At the rear of an alternator, a nut on the shaft end clamps a drive flange and the inner ring of the rear bearing. This part fills the distance between those two and turns with them. Lengths run from the bearing's rear face.

- Bearing 6202: the inner ring is 15 mm in bore and about 21.4 mm across its face. The seal and outer ring beside it must not be touched.
- Shaft: 15 mm, then 14.9 mm, up to a shoulder at 59.5 mm.
- Flange: its front face sits at 60 mm and must not rest on that shoulder.
- The plastic cover has a 23 mm hole round the shaft, at about 40 mm.
- The M10 nut is tightened to 20 N m. Speed is up to 4,500 rpm.
- Dust, spray, and air from -30 to 80 °C.
- 20,000 pieces a year.

The nut's force has to reach the bearing through this piece alone. At 20 N m an M10 thread pulls about 20 / (0.2 x 0.010) = 10 kN. A plain tube does the job, cut from mild steel, faced at both ends and blackened.

It is 60 mm long. The flange then stops 0.5 mm short of the shaft's shoulder, and the clamp cannot be lost there.

The outside is 20 mm. That stays 0.7 mm inside the edge of the inner ring, so the spacer does not rub on the seal, and it leaves 1.5 mm all round in the cover's hole. The bore of 15.1 mm slides over the 15 mm bearing journal.

Between these two diameters lie 135 mm² of steel. The 10 kN loads them to 74 MPa, about a third of the yield strength of S235.

The model, in build123d:

```python
"""Flange spacer."""

from build123d import *

REAR_BEARING = (15, 35, 11)
REAR_SEAT = 30.5
FLANGE_Z = 104.5
FLANGE_BACK_H = 3
FLANGE_SPACER_D = 20
SLIP = 0.1
FLANGE_SPACER_L = FLANGE_Z - FLANGE_BACK_H - REAR_SEAT - REAR_BEARING[2]
bore = REAR_BEARING[0] + SLIP
outside = FLANGE_SPACER_D
height = FLANGE_SPACER_L

with BuildPart() as body:
    with BuildSketch():
        Circle(outside / 2)
        Circle(bore / 2, mode=Mode.SUBTRACT)
    extrude(amount=height)

result = body.part
```
